Design the moving half of a drone arm's fold joint. The datum is the tube's axis at the joint's flat face: x runs outward, y is level, z is up. The fixed half has a face at x = 0 that reaches z = ±37, and a fork whose inner faces lie at z = ±25.1 round an upright 10 mm pin at (0, −54). The arm tube, 63.5 mm outside, begins at x = 48 and has a level 6 mm cross hole at x = 62. Two links pull this half inward with 3.5 kN each. They turn on eccentrics centred at (62, 16.4) and seated at z = ±45.3, each with a 12 mm spigot 5 mm long and an M6 screw. The joint folds 125°, until this half meets an upright 8 mm pin at (−22.3, −57.9), and must stay shut against 260 N m from thrust. Leads pass through it. 800 a year, used outdoors.

Flat faces that reach z = ±37 let the links hold 2 × 3.5 kN × 37 mm = 259 N m, so the face is as tall as the fixed half's.

Ring, leaves and anchor rails share one section, so I saw the part from a 6061-T6 extrusion, 132 mm from face to mouth, and mill what must fit. The two leaves are 10 mm thick, with outer faces at ±24. They are reamed to 12 mm in line for flanged bushes, whose 1 mm flanges leave 0.1 mm of play at each side of the fork.

Each anchor has a reamed 12 mm seat, so the spigot, less its 0.5 mm chamfer, takes the pull at 3,500 / (12 × 4.5) = 65 MPa and the screw bears no shear.

The tube's seat is 63.7 mm by 85 mm deep, with a reamed cross hole. Its last 60 mm is a thin round sleeve, slit for a band clamp.

CAD program (CadQuery, mm):

```python
"""Outer hinge."""

import cadquery as cq

SIDES = (1, -1)
SOCKET_BORE, SOCKET_DEEP, RAW_BORE = 63.7, 85, 62.2  # for drawn tube of 63.5 +-0.15
FITTED_D = 6
RING_D, SLEEVE_D = 69, 67.5
PAD_Y, PAD_W = 36, 12  # flats under the cross bolts
SLIT_W, SLIT_L = 5, 20
LEAD_IN = 0.5
PIVOT_Y, KNUCKLE_R, KNUCKLE_FILLET, PIVOT_D = -54, 12, 6.5, 10
HINGE_HALF = 37
OUTER_BLOCK, OUTER_L, OUTER_BOLT_X = 72, 132, 62
LEAF_Z = 24
LEAF_T = 10
FIT_STOCK = 0.5
LINK_ANCHOR = (62, 16)
LEVER_Z = 37.3
LEVER_T = 8
ECCENTRIC_THROW = 0.4
ECCENTRIC_SPIGOT, ANCHOR_W, ANCHOR_STEP = (12, 5), 20, 46  # its spigot is let into a boss of the outer hinge
LEVER_TOP = LEVER_Z + LEVER_T


def socket_extrusion(x0, x1, rails):
    """An extruded tube socket with flats for the cross bolt, and rails given as (y0, y1, z0, z1), above and below."""
    start = cq.Workplane("YZ", origin=(x0, 0, 0))
    length = x1 - x0
    body = start.circle(RING_D / 2).extrude(length)
    body = body.union(start.rect(2 * PAD_Y, PAD_W).extrude(length))
    for y0, y1, z0, z1 in rails:
        for side in SIDES:
            rail = (
                cq.Workplane("XY")
                .box(length, y1 - y0, z1 - z0)
                .edges("|X")
                .fillet(1)
                .translate(((x0 + x1) / 2, (y0 + y1) / 2, side * (z0 + z1) / 2))
            )
            body = body.union(rail)
    return body.cut(start.circle(RAW_BORE / 2).extrude(length))


def hinge_plan(length, lug, heel):
    """A hinge half from above: the body, and the knuckle that reaches over the faces."""
    edge = PIVOT_Y - KNUCKLE_R
    plan = (
        cq.Workplane("XY", origin=(0, 0, -LEVER_TOP))
        .moveTo(0, PAD_Y + 1)
        .lineTo(length, PAD_Y + 1)
        .lineTo(length, -PAD_Y)
        .lineTo(heel, -PAD_Y)
        .lineTo(lug, edge)
        .lineTo(0, edge)
        .threePointArc((-KNUCKLE_R, PIVOT_Y), (0, PIVOT_Y + KNUCKLE_R))
        .close()
        .extrude(2 * LEVER_TOP)
    )
    for x, y in ((0, PIVOT_Y + KNUCKLE_R), (heel, -PAD_Y), (lug, edge)):
        plan = plan.edges(cq.selectors.NearestToPointSelector((x, y, 0))).fillet(KNUCKLE_FILLET)
    return plan


hinge = socket_extrusion(
    -KNUCKLE_R - 1,
    OUTER_L,
    [
        (PIVOT_Y - KNUCKLE_R - 2, -18, LEAF_Z - LEAF_T, LEAF_Z),
        (LINK_ANCHOR[1] - ANCHOR_W / 2, LINK_ANCHOR[1] + ANCHOR_W / 2, 18, LEVER_TOP + FIT_STOCK),
    ],
).intersect(hinge_plan(OUTER_L, 22, 46))

for side in SIDES:
    hinge = hinge.cut(
        cq.Workplane("XY", origin=(0, LINK_ANCHOR[1], side * LEVER_TOP))
        .box(2 * ANCHOR_STEP, 2 * ANCHOR_W, 2 * (LEVER_TOP - HINGE_HALF))
    )

# the seat of the arm tube; its end is cut round and slit for a band clamp
seat = (
    cq.Workplane("XZ")
    .polyline([
        (OUTER_L, 0),
        (OUTER_L, SOCKET_BORE / 2 + LEAD_IN),
        (OUTER_L - LEAD_IN, SOCKET_BORE / 2),
        (OUTER_L - SOCKET_DEEP, SOCKET_BORE / 2),
        (OUTER_L - SOCKET_DEEP, 0),
    ])
    .close()
    .revolve(360, (0, 0, 0), (1, 0, 0))
)
slit = cq.Workplane("YZ", origin=(OUTER_L, 0, 0)).rect(SLIT_W, 2 * SLEEVE_D).extrude(-SLIT_L)
waste = (
    cq.Workplane("YZ", origin=(OUTER_BLOCK, 0, 0))
    .circle(2 * SLEEVE_D)
    .circle(SLEEVE_D / 2)
    .extrude(OUTER_L - OUTER_BLOCK)
)
hinge = hinge.cut(seat).cut(slit).cut(waste)

ANCHOR_AT = (LINK_ANCHOR[0], LINK_ANCHOR[1] + ECCENTRIC_THROW)
SEAT_DEEP = ECCENTRIC_SPIGOT[1] + 0.5

for side in SIDES:
    anchor_seat = (
        cq.Workplane("XY", origin=(*ANCHOR_AT, side * LEVER_TOP))
        .circle(ECCENTRIC_SPIGOT[0] / 2)
        .extrude(-side * SEAT_DEEP)
    )
    anchor_hole = (
        cq.Workplane("XY", origin=(*ANCHOR_AT, side * (LEVER_TOP - SEAT_DEEP)))
        .circle(6 / 2)
        .extrude(-side * 15)
    )
    pivot_hole = (
        cq.Workplane("XY", origin=(0, PIVOT_Y, side * LEAF_Z))
        .circle((PIVOT_D + 2) / 2)
        .extrude(-side * LEAF_T)
    )
    hinge = hinge.cut(anchor_seat).cut(anchor_hole).cut(pivot_hole)

cross_hole = cq.Workplane("XZ", origin=(OUTER_BOLT_X, PAD_Y, 0)).circle(FITTED_D / 2).extrude(2 * PAD_Y)
hinge = hinge.cut(cross_hole)

result = hinge
```
